A small monochromator needs an upright end that holds its concave mirror and lets an assembler set the mirror's tilt with a hex key.

Measure x from the plane of the slits, y from the mirror's axis, z from the deck; mm.

- Glass mirror, 60 wide and 25 high, flat back. Its axis is at z = 28, the middle of its face at x = 100 and its back at x = 108.
- It must tilt slightly up and down, then stay put.
- Deck: M3 screws from below at x = 110, y = ±26, reaching up 5.7.
- Light-tight cover: rests at z = 50, spans y = ±38, ends at x = 114, with M3 screws above the deck's.
- No shiny surfaces inside.
- Quantity: 1,500 a year.

The mirror's place decides the shape: a plate 8 mm thick, from x = 106 to 114, with a pocket 2 mm deep whose floor meets the mirror's back at 108. I mill it from 6061 and anodise it black.

The pocket is 60.2 x 25.2 mm, so it sets the mirror's height and side position to 0.1 mm. The mirror has square corners and a cutter doesn't, so each corner has a round relief of R4.2.

The mirror is held by a soft silicone bond. Two M3 screws come through the wall behind it, 9 mm above and below the axis. A quarter turn of one moves 0.125 mm over 18 mm, or 0.4° of tilt. They run in 6 mm of metal, twelve turns.

Threads for deck and cover lie in the middle of the plate's edges, 7 mm deep. Their sides start 2.5 mm from the inner face, so the shallow pocket never breaks into them.

The part in CadQuery (millimetres):

```python
"""Mirror wall. Here x starts at the plate's inner face, which is x = 106 from the slits; y and z are as in the brief."""

import cadquery as cq

PLATE_T = 8
PITCH = {2: 0.4, 2.5: 0.45, 3: 0.5, 4: 0.7}
BEAM_Z = 28
MONO_W = 76
MONO_H = 50
MONO_SCREWS = (-26, 26)
MIRROR = (8, 60, 25)
TILT_SCREWS = (-9, 9)


def seat(plane, length, width, r, depth):
    """A pocket for a square-cornered piece, with a relief for the cutter at each corner."""
    return (
        cq.Workplane(plane)
        .rect(length, width)
        .extrude(depth)
        .rarray(length - 1.3 * r, width - 1.3 * r, 2, 2)
        .circle(r)
        .extrude(depth)
    )


def tapped(plane, places, d, depth):
    """Blind threads, with the core hole under them."""
    core = d - PITCH[d]
    core_depth = depth + 3 * PITCH[d]
    bore = (
        cq.Workplane("XZ")
        .polyline([
            (0, 0),
            (d / 2, 0),
            (d / 2, -depth),
            (core / 2, -depth),
            (core / 2, -core_depth),
            (0, -core_depth - 0.3 * core),  # the drill's point
        ])
        .close()
        .revolve(360, (0, 0, 0), (0, 1, 0))
        .val()
    )
    return cq.Workplane(plane).pushPoints(places).eachpoint(lambda loc: bore.moved(loc), True)


# An upright plate along y, its thickness towards +x
part = (
    cq.Workplane("XY")
    .box(PLATE_T, MONO_W, MONO_H, centered=(False, True, False))
    .edges("|X and >Z")
    .fillet(2)
)

# tapped in its foot for the deck and in its top for a cover
top = cq.Plane(origin=(PLATE_T / 2, 0, MONO_H), xDir=(0, 1, 0), normal=(0, 0, 1))
foot = cq.Plane(origin=(PLATE_T / 2, 0, 0), xDir=(0, 1, 0), normal=(0, 0, -1))
for plane in (top, foot):
    part = part.cut(tapped(plane, [(y, 0) for y in MONO_SCREWS], 3, 7))

beam = cq.Plane.named("YZ", origin=(0, 0, BEAM_Z))
part = part.cut(seat(beam, MIRROR[1] + 0.2, MIRROR[2] + 0.2, 4.2, 2))

# to tilt the mirror on its silicone bond
part = part.cut(
    cq.Workplane(beam)
    .pushPoints([(0, z) for z in TILT_SCREWS])
    .circle(3 / 2)
    .extrude(PLATE_T)
)

result = part
```
